- Lies between the end of a hydraulic cylinder's barrel and the floor of its head. It decides at which angle the barrel stops when screwed tight.
- The barrel's oil port must line up with the head's, or at the elbow stand 60° from it. The thread between them is M24 × 1 and can start anywhere in the turn.
- From the cylinder's axis outward: the barrel's end face spans 16.8 to 18.6 mm diameter, and the head's seal bore is 21 mm.
- An O-ring lies on the barrel's 18.6 mm spigot, in a groove that is open toward this part.
- The piston and its rod's 11 mm collar work inside.
- Tightening force is 9 kN; oil pressure is 21 MPa.
- 14 a year.

With a 1 mm pitch, 0.01 mm of thickness turns the barrel by 3.6°. A shim that can be ground to anything from 0.5 to 1.5 mm covers one full turn, so every barrel can be brought to its angle. The nominal 1 mm is the middle of that range.

It is a flat ring, cut by laser from 301 spring steel strip at least 1.5 mm thick and then ground to suit. Tightening presses 9 kN onto the barrel's narrow end face, about 50 mm², or 180 MPa, so soft strip would creep and let the port wander. Oil on the 21 mm bore pushes back with 7.3 kN, less than the 9, so the joint stays closed.

The outside is 20.7 mm, much wider than the barrel's end. The shim thereby forms the missing wall of the O-ring's groove, with 0.15 mm of clearance in the bore. The 16.6 mm hole leaves the cylinder's bore clear.

CAD program (FreeCAD, mm):

```python
"""Cylinder shim."""

import FreeCAD as App
import Part
from FreeCAD import Vector

BARREL_SHIM = 1

# Cylinder
bore = 16
seal_bore = 21


def make_ring(bore, outside, height):
    return Part.makeCylinder(outside / 2, height).cut(Part.makeCylinder(bore / 2, height))


result = make_ring(bore + 0.6, seal_bore - 0.3, BARREL_SHIM)
Part.show(result)
```
